Inside a sheet-metal tower on a robot's deck stands a mast that carries a small lift. The tower's removable cover needs something to screw to at its lower end. Datum: the tower's axis at the deck's top, with x towards the cover.

- The mast is 30 mm square slotted profile, centred at x = −46.5. An M8 screw from below the deck holds it.
- An 8 mm dowel, a coiled spring pin driven in from above through the foot, rises from the deck at x = −34.5 into the mast's slot and stops it turning.
- The cover's inner face is at x = 63.8. Its M4 screw is at z = 9, and its side returns leave 124 mm between them.
- A cable grommet, 26 mm across, sits at x = −44, y = 36.
- A motor hangs 36 mm above the deck.
- Load: the mast and lift, about 1 kg, and the screws' clamping.
- 12 a year.

The cover's screw sits over bare deck, 95 mm from the mast. So I clamp one strip under the mast, run it across the deck and fold it up behind the cover. That needs no further hole in the deck.

It is 5052-H32 sheet, 2.28 mm thick, laser-cut with one bend. The strip is 30 mm wide like the mast, so the mast stands on it fully and the grommet stays 8 mm clear. At the far end it widens to 100 mm and turns up to a height of 20 mm, which backs the thin cover over most of its width and fits between its returns.

A 9 mm hole passes the M8 screw. An 8 mm hole takes the dowel as cut. The two don't fix the strip's direction: the screw has 0.5 mm of play each way, only 12 mm from the dowel, so the tab, 97 mm from the dowel, can swing 4 mm to either side. The cover's 5.5 mm hole allows its M4 screw just 0.75 mm. So the M8 screw stays loose until the cover's screw is in, and is tightened last. The tab's 5.4 mm hole takes an M4 clinch nut at z = 9, since the sheet is too thin for a good thread. Its edge lies only 1.7 mm above the bend, which would pull it out of round, so it is laser-cut at 4 mm and drilled out to 5.4 mm once the tab is folded.

CAD program (FreeCAD, mm):

```python
"""Lift foot. Lies under the mast, and its tab backs the cover and takes its lower screw."""

import math

import FreeCAD as App
import Part
from FreeCAD import Vector

THIN = 1.21
THICK = 2.28
CLEAR = {3: 3.4, 4: 4.5, 5: 5.5, 6: 6.6, 8: 9}
CLINCH_NUT = {3: (4.2, 6.3, 1.5), 4: (5.4, 7.9, 2), 5: (6.4, 8.7, 2)}  # hole, outside and height; every thread in sheet is such a nut
PROFILE = 30  # 30 x 30 profile of the light series, with slot 8 and a core for M8
TOWER = 130
INSIDE = TOWER / 2 - THIN
TOWER_SCREW = 9  # from the top and from the deck
MAST_X = THICK - INSIDE + PROFILE / 2
FOOT_TAB, FOOT_TAB_WIDTH, FOOT_TAB_ROOT = 20, 100, 14
FOOT_DOWEL, FOOT_DOWEL_X = 8, MAST_X + 12  # the dowel stands in the mast's slot


def folded(start, corner, end, thickness, y, width):
    """A sheet folded up once, from the x of its start and the x and z of its outer corner and top."""
    inner = thickness
    outer = inner + thickness
    cx, cz = corner - outer, outer  # centre of the bend
    c = math.sqrt(0.5)

    def p(px, pz):
        return Vector(px, y, pz)

    edges = [
        Part.LineSegment(p(start, 0), p(cx, 0)),
        Part.Arc(p(cx, 0), p(cx + outer * c, cz - outer * c), p(corner, cz)),
        Part.LineSegment(p(corner, cz), p(corner, end)),
        Part.LineSegment(p(corner, end), p(corner - thickness, end)),
        Part.LineSegment(p(corner - thickness, end), p(corner - thickness, cz)),
        Part.Arc(p(corner - thickness, cz), p(cx + inner * c, cz - inner * c), p(cx, thickness)),
        Part.LineSegment(p(cx, thickness), p(start, thickness)),
        Part.LineSegment(p(start, thickness), p(start, 0)),
    ]
    section = Part.Face(Part.Wire([e.toShape() for e in edges]))
    return section.extrude(Vector(0, width, 0))


x, root = INSIDE - THICK / 2, INSIDE - FOOT_TAB_ROOT
foot = folded(root, INSIDE, FOOT_TAB, THICK, -FOOT_TAB_WIDTH / 2, FOOT_TAB_WIDTH)
start = MAST_X - PROFILE / 2
foot = foot.fuse(Part.makeBox(root - start, PROFILE, THICK, Vector(start, -PROFILE / 2, 0))).removeSplitter()
for at, d in ((MAST_X, CLEAR[8]), (FOOT_DOWEL_X, FOOT_DOWEL)):
    foot = foot.cut(Part.makeCylinder(d / 2, 3 * THICK, Vector(at, 0, -THICK)))
foot = foot.cut(Part.makeCylinder(CLINCH_NUT[4][0] / 2, 2 * THICK, Vector(x - THICK, 0, TOWER_SCREW), Vector(1, 0, 0)))

result = foot
Part.show(result)
```
